An upright slab of insulation closes the back of an oven's heated space. It stands on its own but could creep backward. This part keeps it in and gives the heaters' wires a path to be tied to.

Datum: the base's upper face, in the plane of the deck's rear flange. Heights are from the base.

- The slab's rear face is 2 mm in front of the datum plane.
- Upper end: it lies against the back of the deck's flange, which has a 2.7 mm pilot hole at 408.5 mm.
- Lower end: the base has a 4 mm hole, 13 mm in front of the plane, reached from below.
- On the base, 20 mm is free in front of the plane.
- A tube crosses 4.8 mm behind the plane at about 103 mm height.
- A level bar for more wires will be welded on at 209.5 mm.
- Loads: only the slab's lean and the wires.
- Make 400 a year.

Two screwed ends and a light load call for a plain strip with one bend. I cut it from 1.5 mm galvanised sheet, which needs no paint inside the cabinet and takes spot welds for the wire bar.

The strip is 16 mm wide and 415.5 mm high, which leaves 7 mm above the upper screw. Its front face lies in the datum plane, against the deck's flange, so the slab can move only 2 mm. Its back is 1.5 mm behind the plane and clears the crossing tube by 3.3 mm.

The foot turns forward, under the slab, because the tube and wires need the space behind. It reaches 18.5 mm forward of the plane, 1.5 mm short of the limit.

The holes follow the screws. The foot has a 2.7 mm pilot, as its screw comes up through the base and bites here. The upper end has a 4 mm clearance hole, as that screw bites in the deck.

CAD program (OpenSCAD, mm):

```openscad
// Slab strap. Keeps the rear slab in and carries the heater harness.

$fn = 96;

FOOT_H = 5;
DECK_Z = 427;
SHEET = 1.5;  // bent at a radius of one thickness
FLOOR_Z = FOOT_H + SHEET;
PILOT = 2.7;  // holes for the 3.5 tapping screws
CLEAR = 4;
SILL_Z = [FOOT_H + 12, DECK_Z - 12];
WALL = 5;
BACK_Y = 330;
REAR_Y = BACK_Y + WALL;
LEG_T = 2;
SLAB = 50;
SLAB_END = REAR_Y + LEG_T + SLAB;
DECK_END = SLAB_END + 2;
STRAP_W = 16;
STRAP_FOOT = 20;
STRAP_HEAD = 7;
STRAP_SCREW_Y = DECK_END - 13;
STRAP_SCREW_Z = SILL_Z[1];
eps = 0.01;

// A flange and its bend, in section. The outer corner is at the origin.
module fold(height, t = SHEET) {
    translate([-2 * t, 2 * t])
        intersection() {
            difference() {
                circle(2 * t);
                circle(t);
            }
            translate([0, -2 * t]) square(2 * t);
        }
    translate([-t, 2 * t]) square([t, height - 2 * t]);
}

module section() {
    translate([SHEET - STRAP_FOOT, 0])
        square([STRAP_FOOT - 2 * SHEET, SHEET]);
    translate([SHEET, 0])
        fold(STRAP_SCREW_Z + STRAP_HEAD - FLOOR_Z);
}

module strap() {
    difference() {
        rotate([90, 0, 90])
            linear_extrude(STRAP_W, center = true) section();
        translate([0, STRAP_SCREW_Y - DECK_END, -eps])
            cylinder(d = PILOT, h = SHEET + 2 * eps);
        translate([0, -eps, STRAP_SCREW_Z - FLOOR_Z])
            rotate([-90, 0, 0])
                cylinder(d = CLEAR, h = SHEET + 2 * eps);
    }
}

strap();
```
